A small spring-closed door slides on two parallel rails; please design the rail, one part for both sides. Salt buffer splashes nearby, and the bushings are plain polymer with a 6.02 mm bore, 10 mm long and 8 mm across.

Measure from the rail's front end. A fixed block grips the rail from 31 to 45 mm in a 6 mm bore. The front bushing starts at 0 with the door open, where the rail must stop it, and at 20 when it is fully shut. On one side a second bushing runs behind the block, starting at 69 when open and 89 when shut, and a coil spring with a 7.8 mm bore lies between. Each bushing can press sideways with 20 N. 2,400 a year.

The bushings want a smooth, round, rust-resistant rail, so I use 303 stainless rod, ground to 5.96 mm and passivated. But 303 holds sulphur, and pits where salt buffer dries on it, which would roughen the rail and wear the bushings. Before any are made, the rod must change to 316, ground to the same size and passivated. The 5.96 mm gives 0.06 mm of play in the bushings and slides into the block's 6 mm bore.

Its length is 101 mm: the rear bushing ends at 99 with the door shut, and a 0.3 mm chamfer follows. The worst bending is behind the block, with the door shut. There 20 N acts 49 mm out, which makes 980 N mm, or 47 MPa, and bends the rail by about 0.07 mm. That is about the play in the bushings, and does no harm.

The front end is tapped M4, 7.5 mm deep. A button-head screw there is wider than the bore and stops the bushing. The rest of the rail stays plain, so it can be shifted in the block to set that stop before it is clamped. The side with one bushing uses the same rail.

The model, in OpenSCAD:

```openscad
// Guide rail. Origin: its front end, where a screw's head stops the open door; z runs rearward along it. The rail is shifted in the fixed block to set that stop, and then clamped.

$fn = 96;

ROD_D = 6;
ROD_L = 101;
PITCH = 0.7;  // M4
PLAY = 0.04;  // off the shaft of a running fit
eps = 0.01;

// Blind thread from z = 0 upward; the tap drill goes three pitches further.
module tapped(depth, d, pitch) {
    translate([0, 0, -eps]) {
        cylinder(d = d, h = depth + eps);
        cylinder(d = d - pitch, h = depth + 3 * pitch + eps);
    }
}

r = ROD_D / 2 - PLAY / 2;

difference() {
    rotate_extrude()
        polygon([[0, 0], [r - 0.3, 0], [r, 0.3], [r, ROD_L - 0.3], [r - 0.3, ROD_L], [0, ROD_L]]);
    tapped(7.5, 4, PITCH);
}
```
